This closes the top of a control box beside a picker's basket, in rain and hose water, and carries his controls. The box is 216 x 340 mm outside, with M5 nuts 8 mm below its rim in the middle of both short walls and of the right wall; the left wall is bolted to two rails of the basket's railing, the upper of which ends 41.5 mm below the rim. A foam gasket 12 mm wide and 4 mm thick is stuck under the lid, and the rim should squeeze it by 1.3 mm. From the box's centre, x right and y forward, a joystick sits at (0, 10) with a 44 mm neck and four M5 screws on a 52 mm square. Five 22 mm panel devices sit at (-62, 75), (62, 75), (0, 125), (-55, -70) and (-55, -120). A fist may hit the stop button. 300 a year.

A drawn or moulded lid needs a tool that 300 a year won't pay for, so this one is 1.5 mm DC01, laser-cut with all its holes and folded down on four sides.

The skirt is 20 mm deep with 0.3 mm of clearance round the box. The lid's top lies 4.2 mm above the rim: its own 1.5 mm and the gasket squeezed to 2.7 mm. So the three 5.5 mm screw holes are 12.2 mm below the top, and the skirt overlaps the box by nearly 16 mm, which keeps a hose jet off the gasket. The left skirt has no screw and needs none: the gasket pushes up alike to the left and right of the two screws in the short walls, so they hold the lid level.

The folds also stiffen the sheet under a struck button. Each corner has a small relief for bending, filled with sealant after coating. The panel holes are 22.5 mm, the joystick's 46 mm.

The part in build123d (millimetres):

```python
"""Control lid."""

from functools import cache
from build123d import *

SIDES = (1, -1)  # right, left
RIGHT = (1, 0, 0)
FRONT = (0, 1, 0)
REAR = (0, -1, 0)
CLEAR = {3: 3.2, 5: 5.5, 6: 6.6, 8: 9, 10: 11, 12: 13, 14: 15, 16: 16.5, 18: 18.5, 20: 20.5, 22: 22.5, 24: 24.5, 25: 25.5}
THIN_T = 1.5
BOX = (216, 340, 156)
LID_H = 20
LID_GAP = 0.3
LID_SCREW_DROP = 8
CORNER_GAP = 0.3
GASKET, GASKET_SQUEEZE = (12, 4), 1.3
LID_RISE = THIN_T + GASKET[1] - GASKET_SQUEEZE
STICK_AT = (0, 10)
STICK_HOLE = 46
STICK_SCREWS = 52
STOP_AT, GAUGE_AT, LIFT_SWITCHES, SOUNDER_AT = (-62, 75), (0, 125), [(-55, -70), (-55, -120)], (62, 75)  # on the lid


def contour(corners, plane=Plane.XY):
    with BuildSketch(plane) as sketch:
        Polygon(*[corner[:2] for corner in corners], align=None)
        for x, y, radius in (corner for corner in corners if len(corner) == 3):
            fillet(sketch.vertices().sort_by_distance((x, y, 0))[0], radius)
    return sketch.sketch


def mirrored(half):
    """A whole outline from its half at x > 0."""
    return half + [(-x, *rest) for x, *rest in reversed(half)]


def bend_radius(thickness):
    return thickness if thickness < 3 else 1.25 * thickness


def folded_section(width, height, t, plane=Plane.XY):
    """Sheet folded to a U, its back on the sketch's x axis."""
    r = bend_radius(t)
    return contour(mirrored([(width / 2, 0, r + t), (width / 2, height), (width / 2 - t, height), (width / 2 - t, t, r)]), plane)


def tray(length, width, height):
    """Thin sheet with four walls folded up, and a relief at each corner."""
    # The corners are filled with sealant after coating
    t, relief = THIN_T, THIN_T + bend_radius(THIN_T) + 1
    with BuildPart() as part:
        for plane, span, run in ((Plane.XZ, length, width), (Plane.YZ, width, length)):
            extrude(folded_section(span, height, t, plane), run / 2 - relief, both=True)
            with BuildSketch(plane):
                with Locations(*[(e * (span - t) / 2, relief) for e in SIDES]):
                    Rectangle(t, height - relief, align=(Align.CENTER, Align.MIN))
            extrude(amount=run / 2 - t - CORNER_GAP, both=True)
    return part.part


def lid_screws(size):
    """Where a lid's screws pass the walls of its box: (x, y, outward)."""
    return [(0, -size[1] / 2, REAR), (0, size[1] / 2, FRONT), (size[0] / 2, 0, RIGHT)]


def wall_holes(spots):
    """Planes on a tray's outer faces, from (x, y, z, outward)."""
    return [Plane((x, y, z), z_dir=way) for x, y, z, way in spots]


def lid(size, holes=()):
    """A lid lying on its back, so its y runs against that of the box."""
    rim = THIN_T + LID_GAP
    with BuildPart() as part:
        add(tray(size[0] + 2 * rim, size[1] + 2 * rim, LID_H))
        with Locations(*wall_holes((x + way[0] * rim, y + way[1] * rim, LID_SCREW_DROP + LID_RISE, way) for x, y, way in lid_screws(size))):
            Hole(CLEAR[5] / 2, 2 * THIN_T)
        for x, y, diameter in holes:
            with Locations((x, -y)):
                Hole(diameter / 2)
    return part.part


STICK_BOLTS = [(STICK_AT[0] + a * STICK_SCREWS / 2, STICK_AT[1] + b * STICK_SCREWS / 2) for a in SIDES for b in SIDES]


@cache
def make_control_lid():
    return lid(BOX, [(*STICK_AT, STICK_HOLE), *[(x, y, CLEAR[5]) for x, y in STICK_BOLTS], *[(x, y, CLEAR[22]) for x, y in (STOP_AT, GAUGE_AT, *LIFT_SWITCHES, SOUNDER_AT)]])


result = make_control_lid()
```
